Each end of a hoist's hollow wheel box must be closed by a part that also takes the blow of an 80 mm rubber end buffer. The box is 166 mm wide inside and 196 mm high from its lower edge to the underside of its top; one upper corner is a bend of 5 mm inside radius, the other is square. The buffer meets it on the box's centreline, 120 mm above the lower edge, with up to 33 J, and a bracket with guide rollers is welded on near the bottom. With four to a hoist, 160 a year are needed for a wet, corrosive place.

A flat plate set inside the box closes it and ties its top and both sides together. It is 166 x 196 mm, with a 5 mm radius on one upper corner to follow the bend and the other corner left square. Turned over, the same plate fits the opposite hand, so one drawing covers all four.

The buffer pushes square to the plate's face, and a side load on the rollers twists their bracket against it. I therefore make it 6 mm thick. Welds along the top and both sides carry the blow into the box.

It has no holes, so the buffer meets a plain face. Stainless 304 is laser cut and painted together with the welded frame.

The model, in CadQuery:

```python
"""Carriage end."""

import cadquery as cq

LID_T = 1.5
SHEET_T = 3
WALL_T = 4
PLATE_T = 6
BLOCK_T = 8
BEND_R = {LID_T: 1.5, SHEET_T: 4, WALL_T: 5, PLATE_T: 9, BLOCK_T: 12}  # inside radius for each thickness
FRAME_H = 200
CARRIAGE_W = 174

result = (
    cq.Workplane("XY")
    .box(CARRIAGE_W - 2 * WALL_T, FRAME_H - WALL_T, PLATE_T, centered=(True, False, True))
    .edges("|Z")
    .edges(">X")
    .edges(">Y")
    .fillet(BEND_R[WALL_T])
)
```
